Upper cross-piece of a glazed lantern door. It joins the two sides and keeps the top of the pane in.

Datum: the pane's front face and top edge.
- Pane: 2.5 mm thick, 71.2 mm wide at the top, sides closing downward by 6.2 degrees each. It is laid in from behind and needs 0.5 to 1 mm free above it.
- Door sides: flanges 72.8 mm apart at the datum edge, with 0.6 mm inside bends. Their front strips lie 0.6 mm in front of the glass.
- Wall behind the closed door: 3.8 mm behind the datum face; don't touch it.
- Hide the doorway's upper edge, 5.1 mm below the datum edge.
- Stay within 2 mm above the datum edge.
- The pane weighs 41 g; knocks reach 5 g.
- 20,000 a year.

The gap between glass and door sides is 0.6 mm, so the rail is 0.6 mm DC01 and fills it. Its 8 mm face reaches 6.6 mm below the pane's top edge and hides the doorway. The ends slope with the door and stop short of the sides' bends.

A flange turns back over the glass with 0.8 mm of air above the edge. Two wings, 6 mm wide and 4 mm long, grow from it near the ends and fold down behind the pane, so no loose clips are needed. At the root they leave 2.8 mm for 2.5 mm glass. They are folded about 4 degrees past square, which brings their tips onto the pane and stops it rattling. Behind them 0.4 mm remains to the wall.

A progressive die notches and flanges the strip. The wings are left standing until the pane is in.

CAD program (FreeCAD, mm):

```python
"""Top rail.

Y runs up and Z forward, from 0.8 mm above the pane's top edge and 3.8 mm behind its front face.
Heights v run up the lantern's face from its lower edge.
"""

from math import asin, atan, cos, degrees, radians, sin, tan
import FreeCAD as App
import Part
from FreeCAD import Vector

T, FRAME_T = 0.6, 0.8  # sheet of this rail, and of the door's sides (stiles)
R = 0.6  # least inside bend radius
TAN30 = tan(radians(30))
SIDE_LOW, SIDE_TOP, BODY_H = 53, 78, 113
LEAN = degrees(atan((SIDE_TOP - SIDE_LOW) / 2 / TAN30 / BODY_H))
SPLAY = degrees(atan(sin(radians(LEAN)) * TAN30))
GLASS_T = 2.5
GLASS_ROOM = GLASS_T + 0.3
TAB_W = 6
TAB_INSET = 8.5
WING = 4
PINCH = degrees(asin((GLASS_ROOM - GLASS_T) / WING))  # a wing is folded past square, until its tip lies on the glass
DOOR_INSET = 1.5
RAIL_W = 8
DOOR_V = 114  # top edge
DOOR_PROUD = FRAME_T + T + GLASS_ROOM + T + 0.4  # stile, rail, glass, wing and clearance


def half_width(v, inset):
    """From the middle of a face to a line that is inset from its corner."""
    return SIDE_LOW / 2 + v * tan(radians(SPLAY)) - inset / cos(radians(SPLAY))


def trapezoid(inset, low, high):
    """The part of a face between two heights, inset from its corners."""
    return [Vector(side * half_width(v, inset), v, 0) for side, v in ((-1, low), (1, low), (1, high), (-1, high))]


def on_bend(z, radius, angle, run=0):
    """A point on a bend about (-R, z), that far down from the web, and then straight on."""
    a = radians(angle)
    return Vector(0, -R + radius * cos(a) - run * sin(a), z - radius * sin(a) - run * cos(a))


flat = RAIL_W - R - T
z = DOOR_PROUD - FRAME_T - T  # underside of the flat
web_top = z - R
web_low = z - GLASS_ROOM + R
fold = 90 + PINCH

# a flat in front of the glass and a web past its edge
p1 = Vector(0, -flat - R, z)
p2 = Vector(0, -R, z)
p3 = Vector(0, 0, web_top)
p4 = Vector(0, 0, web_low)
p5 = Vector(0, T, web_low)
p6 = Vector(0, T, web_top)
p7 = Vector(0, -R, z + T)
p8 = Vector(0, -flat - R, z + T)
profile = Part.Wire([
    Part.LineSegment(p1, p2).toShape(),
    Part.Arc(p2, on_bend(web_top, R, -45), p3).toShape(),
    Part.LineSegment(p3, p4).toShape(),
    Part.LineSegment(p4, p5).toShape(),
    Part.LineSegment(p5, p6).toShape(),
    Part.Arc(p6, on_bend(web_top, R + T, -45), p7).toShape(),
    Part.LineSegment(p7, p8).toShape(),
    Part.LineSegment(p8, p1).toShape(),
])
rail = Part.Face(profile).extrude(Vector(SIDE_TOP, 0, 0))
rail.translate(Vector(-SIDE_TOP / 2, 0, 0))

# ends cut along the door's splayed sides
corners = trapezoid(DOOR_INSET + FRAME_T + R, 0, 2 * BODY_H)
room = Part.Face(Part.makePolygon(corners + corners[:1])).extrude(Vector(0, 0, DOOR_PROUD))
room.translate(Vector(0, T - DOOR_V, 0))
rail = rail.common(room)

# wings behind the glass
w1 = on_bend(web_low, R, fold)
w2 = on_bend(web_low, R, fold, WING)
w3 = on_bend(web_low, R + T, fold, WING)
w4 = on_bend(web_low, R + T, fold)
profile = Part.Wire([
    Part.Arc(p4, on_bend(web_low, R, fold / 2), w1).toShape(),
    Part.LineSegment(w1, w2).toShape(),
    Part.LineSegment(w2, w3).toShape(),
    Part.LineSegment(w3, w4).toShape(),
    Part.Arc(w4, on_bend(web_low, R + T, fold / 2), p5).toShape(),
    Part.LineSegment(p5, p4).toShape(),
])
wing = Part.Face(profile).extrude(Vector(TAB_W, 0, 0))
tab_x = half_width(DOOR_V, TAB_INSET + TAB_W)
for x in (-tab_x, tab_x):
    rail = rail.fuse(wing.translated(Vector(x - TAB_W / 2, 0, 0)))

result = rail.removeSplitter()
Part.show(result)
```
